- Ties together the tops of a rover's two steering pins; 600 a year.
- Datum: midpoint between the pins, x rearward, y to the side.
- Pins at (0, ±96). On each stands a spacer ring, 8.1 mm inside and 10.5 mm outside, which an M5 x 10 screw from above must clamp. The pin's end lies 0.6 mm below the ring's top and needs at least 6 mm of screw.
- Two brass pillars, 5 mm hexagon, with M3 screws at (-4, ±69), level with the rings.
- A deck lies 20 mm above the rings; the screw heads are 5 mm high.
- Two of the deck's posts, 20 mm square, stand in front at (-24, ±72) and pass the plate's height.
- The tyres' inner faces turn 36.9 mm from each pin's axis.
- Each laden wheel pushes its pin's top inward with 88 N.
- Dry use.

The two pins push toward each other, so one strip between them takes both forces as plain compression and spares the slender pillars. It is laser-cut from 6061-T6 sheet, 24 x 210 mm with 6 mm corners, then tumbled and clear anodised.

Stress doesn't set the thickness: 88 N over a net 18.5 x 3 mm is under 2 MPa. The clamping does. The screw pulls the plate down over the ring's 8.1 mm bore, and the plate must not dish into the 0.6 mm gap. At 3 mm it is stiff enough for that, and still leaves 6.4 mm of the M5 screw in the pin.

Each end runs 9 mm past its pin, well inside the circle that the tyre leaves free. The front edge, 12 mm ahead of the pins, clears the deck's posts by 2 mm. With its screw heads the plate takes 8 of the 20 mm under the deck. Four round holes are all it needs.

The part in FreeCAD (millimetres):

```python
"""Upper cross plate."""

import FreeCAD as App
import Part
from FreeCAD import Vector

SIDES = (-1, 1)
CLEAR = {2: 2.4, 2.5: 2.9, 3: 3.4, 4: 4.5, 5: 5.5}  # clearance holes, ISO 273 medium
KINGPIN_Y = 96
FRONT_PILLARS = [(-4, s * 69) for s in SIDES]
CROSS_FRONT = -12
CROSS_REAR = 12
UPPER_CROSS_T = 3


def both(points):
    """The points and their mirror images about the centre line."""
    return [(x, s * y) for x, y in points for s in SIDES]


def holes(points, d):
    """Cylinders that cut round holes through the plate."""
    return [Part.makeCylinder(d / 2, UPPER_CROSS_T + 2, Vector(x, y, -1)) for x, y in points]


width = CROSS_REAR - CROSS_FRONT
length = 2 * (KINGPIN_Y + 9)
cross = Part.makeBox(width, length, UPPER_CROSS_T, Vector(-width / 2, -length / 2, 0))
corners = [e for e in cross.Edges if abs(e.CenterOfMass.z - UPPER_CROSS_T / 2) < 1e-6]
cross = cross.makeFillet(6, corners)
cross = cross.cut(holes(both([(0, KINGPIN_Y)]), CLEAR[5]) + holes(FRONT_PILLARS, CLEAR[3]))

result = cross
Part.show(result)
```
